An angle sensor reads a small magnet on the rear end of a motor's steel shaft. This part holds the magnet there. Heights are from the shaft's end face.

- Magnet: 6 mm diameter, 3 mm thick, magnetised across its diameter. Its outer face must lie 4.5 mm up, which is 3 mm below the sensor board.
- The shaft's end has a centred bore, 6.05 mm wide and 3 mm deep.
- The steel shaft must not draw off the magnet's field.
- The shaft's bearing has a 10 mm bore and should come off over this part.
- Turns at up to 13,600 rpm, so the magnet must run true and stay put.
- 20 a year, inside a closed housing.

The field decides the material: brass is not magnetic, so it can separate the magnet from the steel. It also turns cleanly, and the whole part comes off one bar.

A 6 mm spigot, 2.5 mm long, centres the cup in the shaft's bore and leaves 0.5 mm below it for adhesive. Above the shaft the cup is 4.5 mm high. Its pocket is 3 mm deep, so the magnet ends flush with the rim and 1.5 mm of brass stays between it and the shaft.

The pocket is 6.05 mm wide, which leaves a thin film for the adhesive. A wall of nearly 1.5 mm surrounds the magnet and holds it against the spin. That makes the cup 9 mm across, and the 10 mm bearing slides off over it.

The part in CadQuery (millimetres):

```python
"""Magnet cup. Its brass floor spaces the magnet off the steel shaft, which would draw off the field."""

import cadquery as cq

GLUE_GAP = 0.05
MAGNET_D, MAGNET_H, MAGNET_CUP_D, MAGNET_CUP_H = 6, 3, 9, 4.5  # magnetised across its diameter

spigot = (
    cq.Workplane("XY")
    .circle(MAGNET_D / 2)
    .extrude(-(MAGNET_H - 0.5))
    .faces("<Z")
    .edges()
    .chamfer(0.3)
)

pocket = (
    cq.Workplane("XY", origin=(0, 0, MAGNET_CUP_H))
    .circle((MAGNET_D + GLUE_GAP) / 2)
    .extrude(-MAGNET_H)
)

cup = (
    cq.Workplane("XY")
    .circle(MAGNET_CUP_D / 2)
    .extrude(MAGNET_CUP_H)
    .edges("%CIRCLE")
    .chamfer(0.3)
    .union(spigot)
    .cut(pocket)
)

result = cup
```
